A polishing head must come off a robot arm by loosening two screws, and go back without play. The pin stays in the head and does the holding. Zero is the face where head and arm adapter meet; plus goes into the adapter.

- Adapter: bore Ø30, 23 mm deep; contact face Ø72. Two M8 screws with 90° cone points come in from the side at +11, a quarter turn apart. Tightened, their points stand 12.9 mm from the axis.
- Head frame, aluminium: bore Ø30 from 0 to −16, then a Ø37 recess to −28.
- A separate dowel sets the angle.

The head weighs up to 10 kg and presses with 50 N, which tips the joint with about 15 N·m at rest. The surroundings are dusty, and the head is changed often. We build 100 a year.

Cone points press hard on a small area, so the pin is 42CrMo4, turned and blackened.

The screws have to pull as well as hold. The pin's groove has 45° flanks, and its middle lies at +10.5, half a millimetre short of the screws. The cones therefore bear on the deeper flank and draw the head against the adapter. Its floor is Ø24.8, 0.5 mm below the points, so they never bottom. The faces meet in a ring of Ø72 by Ø30, which stays shut all round while the moment divided by the pull is under (36² + 15²) / (4 × 36) = 10.6 mm; 15 N·m so asks 1.4 kN. An M8 screw at 5 N·m presses with some 3 kN. With friction of 0.15 on the flanks and in the bore, the two screws together pull with some 3.8 kN.

In the adapter the pin is Ø29.96 and slides. In the frame it is Ø30.06 over 15 mm and is pressed. A head of Ø36, 5 mm thick, bears on the recess's floor, so the pull does not rest on the press fit.

A Ø18 bore takes out about 80 g and leaves 3.4 mm of wall under the groove.

CAD program (build123d, mm):

```python
"""Head pin. z runs from the arm toward the head, against the brief's plus; the face where head and adapter meet, the brief's zero, is at z = 33."""

from build123d import *

class Sizes:
    """A named set of sizes. Round things are given by their radius."""

    def __init__(self, **sizes):
        self.__dict__.update(sizes)


ADAPTER = Sizes(radius=36, length=33, bore=10, socket=15, floor=10, dowel=25.5, lock=22, lock_angles=(90, 180), tip=12.9)
HEAD_PIN = Sizes(end=12, seat=49, head=18, head_height=5, bore=9)


def broken(points, edge=0.4):
    """A half section (radius, height) with its square outside corners chamfered; a third number is that corner's own chamfer."""
    area = sum(a[0] * b[1] - b[0] * a[1] for a, b in zip(points, points[1:] + points[:1]))
    out = []
    for before, here, after in zip(points[-1:] + points[:-1], points, points[1:] + points[:1]):
        p = Vector(here[:2])
        u, v = Vector(before[:2]) - p, Vector(after[:2]) - p
        size = here[2] if len(here) > 2 else min(edge, round(0.35 * min(u.length, v.length), 1))
        if size and p.X > 0 and abs(u.normalized().dot(v.normalized())) < 0.3 and v.cross(u).Z * area > 0:
            out += [tuple(p + w.normalized() * size)[:2] for w in (u, v)]
        else:
            out.append(here[:2])
    return out


def section(points, edge=0.4):
    """The sketch that a turned piece is revolved from."""
    return Face(Wire.make_polygon([(r, 0, z) for r, z in broken(points, edge)]))


def head_pin_section():
    """Two cone screws bear on the flank of its groove that lies deeper in the adapter, and so draw the head against the adapter."""
    a, p = ADAPTER, HEAD_PIN
    free, tight, floor = a.socket - 0.02, a.socket + 0.03, a.tip - 0.5
    flank = free - floor
    return [(p.bore, p.end), (free, p.end, 1), (free, a.lock - 0.5 - flank), (floor, a.lock - 0.5), (floor, a.lock + 1.5), (free, a.lock + 1.5 + flank), (free, a.length), (tight, a.length + 1),
            (tight, p.seat), (p.head, p.seat), (p.head, p.seat + p.head_height), (p.bore, p.seat + p.head_height)]


points = head_pin_section()
edge = 0.4

with BuildPart() as part:
    revolve(section(points, edge), Axis.Z)

result = part.part
```
